This piece carries a ball stud from a car's control arm to where a sensor's link can reach it. Origin is the stud's hole, 6.1 mm, on the face toward the ball; z points away from the ball. The ball's centre is at z = -12.5 inside a socket 16.5 mm across, and the link leaves toward +y. The control arm's face has its 6.5 mm hole at (-1, 29, -69), with its axis turned 50° from +x toward +y and dipping 2° toward -z. A slot 7 mm wide and 6 mm high is centred 12 mm above that hole and 2 mm along the face toward +x. An M6 bolt with a knurled neck, 6.7 mm over its crests, is to stay in the piece. Loads are 50 N at the ball in any direction, with salt and stones; 200,000 a year.

S355 strip, 2.5 mm thick and 15 mm wide, makes the whole reach in one progressive die; zinc flake protects it.

The ear holds the stud. A 93° bend takes the strip down past the ball, beside the link and 1.7 mm clear of the socket. At the bottom it widens sideways, and a 50° bend turns the foot flat to the control arm. Inside radii equal the thickness, so the strip does not crack.

The bolt's knurled neck presses into a 6.3 mm hole, so only a nut is left to fit. One bolt alone would let the bracket turn, so a tongue 6 mm wide bends into the arm's slot.

The foot is the weak place. A pull square to the strip twists it with 50 × 57 N mm, and 2,850 / (0.3 × 15 × 2.5²) = 101 MPa in shear, about half of what the steel bears before yielding.

The model, in FreeCAD:

```python
"""Arm bracket."""

import FreeCAD as App
import Part
from FreeCAD import Vector

RIVET_D = 6
BOLT_HOLE = 6.3
ARM_T, ARM_W, EAR_L = 2.5, 15, 8
FOOT_X, FOOT_Y, BOLT_X = 67, 18, 11
TONGUE_X, TONGUE_Y, TONGUE_HALF, TONGUE_L = 9, 9, 3, 3  # keeps the bracket from turning on the control arm
EDGE, END_R = ARM_W / 2, 7.3
WEB_BEND = (EAR_L, 0, 0, (-EDGE, EDGE), -93, ARM_T)
FOOT_BEND = (FOOT_X, FOOT_Y, 90, (-EDGE, EDGE), -50, ARM_T)
TONGUE_BEND = (TONGUE_X, TONGUE_Y, 90, (-TONGUE_HALF, TONGUE_HALF), 90, ARM_T)
EAR = [(-EDGE, EDGE, END_R), (-EDGE, -EDGE, END_R), (EAR_L, -EDGE), (EAR_L, EDGE)]
WEB = [(0, -EDGE), (FOOT_X + EDGE, -EDGE, 7), (FOOT_X + EDGE, FOOT_Y), (FOOT_X - EDGE, FOOT_Y), (FOOT_X - EDGE, EDGE, 8), (0, EDGE)]
FOOT = [(0, -EDGE), (BOLT_X + EDGE, -EDGE, END_R), (BOLT_X + EDGE, EDGE, 5), (TONGUE_X + TONGUE_HALF, EDGE, 1.3),
        (TONGUE_X + TONGUE_HALF, TONGUE_Y), (TONGUE_X - TONGUE_HALF, TONGUE_Y), (TONGUE_X - TONGUE_HALF, EDGE, 1.3), (0, EDGE)]
TONGUE = [(0, -TONGUE_HALF), (TONGUE_L, -TONGUE_HALF, 1.5), (TONGUE_L, TONGUE_HALF, 1.5), (0, TONGUE_HALF)]


def outline(corners, t):
    """A plate from corners (x, y) or (x, y, radius)."""
    points = [Vector(c[0], c[1], 0) for c in corners]
    plate = Part.Face(Part.makePolygon(points + points[:1])).extrude(Vector(0, 0, t))
    for x, y, radius in (c for c in corners if len(c) == 3):
        middle = Vector(x, y, t / 2)
        edge = min(plate.Edges, key=lambda e: e.CenterOfMass.distanceToPoint(middle))
        plate = plate.makeFillet(radius, [edge])
    return plate


def past(plane, t, fold):
    """The location of the sheet's underside beyond a bend."""
    x, y, heading, _, angle, radius = fold
    centre = t + radius if angle > 0 else -radius
    root = plane * App.Placement(Vector(x, y, 0), App.Rotation(Vector(0, 0, 1), heading))
    turn = App.Placement(Vector(0, 0, centre), App.Rotation(Vector(0, 1, 0), -angle))
    return root * turn * App.Placement(Vector(0, 0, -centre), App.Rotation())


def sheet(plane, t, corners, holes=()):
    """A flat face with its holes (place, diameter)."""
    plate = outline(corners, t)
    for (x, y), d in holes:
        plate = plate.cut(Part.makeCylinder(d / 2, t, Vector(x, y, 0)))
    plate.Placement = plane
    return plate


def flange(plane, t, fold, corners, holes=()):
    """A bend and the face beyond it."""
    x, y, heading, (left, right), angle, radius = fold
    root = plane * App.Placement(Vector(x, y, 0), App.Rotation(Vector(0, 0, 1), heading))
    centre = t + radius if angle > 0 else -radius
    section = Part.Face(Part.makePolygon([
        Vector(0, left, 0), Vector(0, right, 0), Vector(0, right, t), Vector(0, left, t), Vector(0, left, 0),
    ]))
    bend = section.revolve(Vector(0, 0, centre), Vector(0, -1 if angle > 0 else 1, 0), abs(angle))
    bend.Placement = root
    return bend.fuse(sheet(past(plane, t, fold), t, corners, holes))


ear = App.Placement()
web = past(ear, ARM_T, WEB_BEND)
foot = past(web, ARM_T, FOOT_BEND)

bracket = (
    sheet(ear, ARM_T, EAR, [((0, 0), RIVET_D + 0.1)])
    .fuse(flange(ear, ARM_T, WEB_BEND, WEB))
    .fuse(flange(web, ARM_T, FOOT_BEND, FOOT, [((BOLT_X, 0), BOLT_HOLE)]))
    .fuse(flange(foot, ARM_T, TONGUE_BEND, TONGUE))
    .removeSplitter()
)

result = bracket
Part.show(result)
```
